A belt conveyor runs flat, then climbs at 38°. We need the near-side frame plate for the bend, 150 a year. It joins two side rails and carries the rollers that guide the belt there.

Datum: the bend point of the belt's carrying face, and the plate's inner face. "Along" means away from the bend on either run.

- Rails: channels 48 × 14 × 2 mm, centred 24 mm below the belt face, outer faces 14.5 mm out. The flat one starts 28 mm along, the inclined one 48 mm. M8 screw pairs, 20 mm apart, cross them 12 mm from their ends, and an M6 stud stands at 50 mm. The studs, with nuts on serrated washers at the plate's inner face, carry the protective earth from rail to rail through the plate.
- Two hold-down rollers: M8 stub axles with 12 mm of thread, one per run, 16.6 mm along and 11.2 mm above the belt. Each takes 130 N, centred 31.5 mm inboard.
- Knee roller: 12.9 mm axle end, 7.5 mm deep, 9.3 mm headward and 27 mm below; 260 N.

The frame side bends with up to 41 N·m. Dry, dusty air.

One milled plate sets the 38° and all three roller positions, so none of them depends on a fold or a weld. It is 6061-T6, anodised, 14.5 mm thick. Anodising insulates, so a 14 mm circle round each stud hole is masked on the inner face, where the serrated washer takes the earth across.

Each arm steps down to a tongue of 43.6 × 12.5 × 70 mm that fits inside its rail, with the outer faces flush. The rail's end butts on the step. At the two 9 mm screw holes the tongue has a section modulus of about 2,800 mm³, so 41 N·m gives 15 MPa.

An ear rises 22 mm above both runs to hold the stub axles. Each puts 130 × 31.5 = 4.1 N·m into its thread, so the ear keeps the full thickness, more than the 12 mm of thread needs. About 4 mm of metal remains between thread and edge.

The knee roller's axle sits in a 13 mm blind bore, 8 mm deep. The bore's floor stops the axle endways without a clip, and a 1 mm lead-in helps it in. Concave corners have a 4.5 mm radius for the cutter.

The part in OpenSCAD (millimetres):

```openscad
// Near knee plate. Sets the slope, and carries the knee roller and two hold-down rollers.

$fn = 96;
eps = 0.01;

SIDES = [-1, 1];
CLEAR_6 = 6.6;
CLEAR_8 = 9;
SHEET = 1.5;  // the wall sheet that lies on the plate's outer face
SLOPE = 38;
BELT_T = 2;
MARGIN_BEND = [25, 19.5];  // radius, straight
WALL_Y = 276;
PLATE_IN = 260;
PLATE_OUT = WALL_Y - SHEET;
PLATE_T = PLATE_OUT - PLATE_IN;
MEMBER_X = 40;  // the flat rail's M8 screw pair, along from the bend
MEMBER_S = 60;  // the inclined rail's M8 screw pair, along from the bend
MEMBER_PITCH = 20;
RAIL_H = 48;
RAIL_END = 12;
RAIL_T = 2;
RAIL_X = MEMBER_X - RAIL_END;
RAIL_S = MEMBER_S - RAIL_END;
MEMBER_DROP = RAIL_H / 2;
TONGUE_L = 70;
TONGUE_PLAY = 0.2;
TONGUE_CHAMFER = 2;
TONGUE_H = RAIL_H - 2 * (RAIL_T + TONGUE_PLAY);
TONGUE_T = PLATE_T - RAIL_T;
TONGUE_STUD = 50;
PLATE_TOP = TONGUE_H / 2 - MEMBER_DROP;
PLATE_LOW = -TONGUE_H / 2 - MEMBER_DROP;
PLATE_R = 4.5;
KNEE_R = 20;
LEAD_IN = 1;  // on the knee roller's bore
COLLAR_SINK = 10;
ROLLER_D = 50;
ROLLER_DROP = BELT_T + ROLLER_D / 2;
KNEE_BORE = 13;
KNEE_SOCKET = 8;
HOLD_D = 22;
STUB_D = 8;
EAR_NECK = 24.5;
EAR_H = 22;

function polar(point, length, angle) = point + length * [cos(angle), sin(angle)];

// A place on the incline, counted from the bend.
function rise(p) = polar(polar([0, 0], p[0], 180 - SLOPE), p[1], 90 - SLOPE);

// The place that lies h above both runs of the belt, counted from the bend.
function knee(h) = [h * tan(SLOPE / 2), h];

// The centre of the arc in which the belt leaves the flat run, counted from the bend.
function bend_centre(radius, straight) =
    [knee(radius)[0] + straight / 2 / cos(SLOPE / 2), radius];

STUB_HOLE = polar(bend_centre(MARGIN_BEND[0], MARGIN_BEND[1]),
                  HOLD_D / 2 - MARGIN_BEND[0], 90 - SLOPE / 4);

function unit(v) = v / norm(v);
function turn(v, a) = [v[0] * cos(a) - v[1] * sin(a), v[0] * sin(a) + v[1] * cos(a)];

// The arc of radius r that rounds corner b between its neighbours a and c.
function fillet(a, b, c, r, steps = 24) =
    let (u = unit(a - b), v = unit(c - b),
         half = acos(u * v) / 2,
         centre = b + unit(u + v) * r / sin(half),
         spoke = b + u * r / tan(half) - centre,
         sweep = -sign(cross(u, v)) * (180 - 2 * half))
    [for (i = [0 : steps]) centre + turn(spoke, sweep * i / steps)];

// Lays flat-run features on the incline.
module incline() {
    rotate(-SLOPE) mirror([1, 0, 0]) children();
}

module drill(point, d) {
    translate([point[0], point[1], -eps]) cylinder(h = PLATE_T + 2 * eps, d = d);
}

// Opens at z = 0 and goes down, with a 90 degree countersink.
module countersunk_hole(r, sink_r, depth) {
    translate([0, 0, -depth]) cylinder(h = depth + eps, r = r);
    translate([0, 0, -sink_r]) cylinder(h = sink_r + eps, r1 = 0, r2 = sink_r + eps);
}

// Steps a plate down to fit inside a rail. Its chamfers clear the rail's bends and run out past the shoulder.
module tongue() {
    bevel = RAIL_T + TONGUE_CHAMFER + 1;
    translate([0, -1.5 * RAIL_H, TONGUE_T])
        cube([2 * TONGUE_L, 3 * RAIL_H, RAIL_T + eps]);
    for (way = SIDES) {
        hull()
            for (x = [0, TONGUE_L])
                translate([x, way * (TONGUE_H / 2 + 1), PLATE_T - bevel + 0.5])
                    cylinder(h = bevel - 0.5 + eps, r1 = 0.5, r2 = bevel + eps);
        drill([RAIL_END, way * MEMBER_PITCH / 2], CLEAR_8);
    }
}

// A stud on the rail holds each tongue, so that a side of the frame is one unit; the countersink takes its collar.
module stud_seat() {
    translate([TONGUE_STUD, 0, TONGUE_T])
        countersunk_hole(CLEAR_6 / 2, COLLAR_SINK / 2, TONGUE_T + eps);
}

module shoulder_cuts(start) {
    translate([start, -MEMBER_DROP, 0]) {
        tongue();
        stud_seat();
    }
}

function run_corners(end) = [
    [end + TONGUE_L, PLATE_LOW], [end + TONGUE_L, PLATE_TOP],
    [EAR_NECK, PLATE_TOP], [EAR_NECK, EAR_H]  // roller ear
];

module knee_outline() {
    flat = run_corners(RAIL_X);
    slope = run_corners(RAIL_S);
    corners = concat(flat, [for (i = [3 : -1 : 0]) rise(slope[i])], [knee(PLATE_LOW)]);
    n = len(corners);
    heel = n - 1;
    polygon([
        for (i = [0 : n - 1])
            each fillet(corners[(i + n - 1) % n], corners[i], corners[(i + 1) % n],
                        i == heel ? KNEE_R : PLATE_R)
    ]);
}

module plate() {
    difference() {
        linear_extrude(PLATE_T) knee_outline();
        shoulder_cuts(RAIL_X);
        incline() shoulder_cuts(RAIL_S);
        drill(STUB_HOLE, STUB_D);
        drill(rise(STUB_HOLE), STUB_D);
        translate(knee(-ROLLER_DROP)) rotate([180, 0, 0])
            countersunk_hole(KNEE_BORE / 2, KNEE_BORE / 2 + LEAD_IN, KNEE_SOCKET);
    }
}

plate();
```
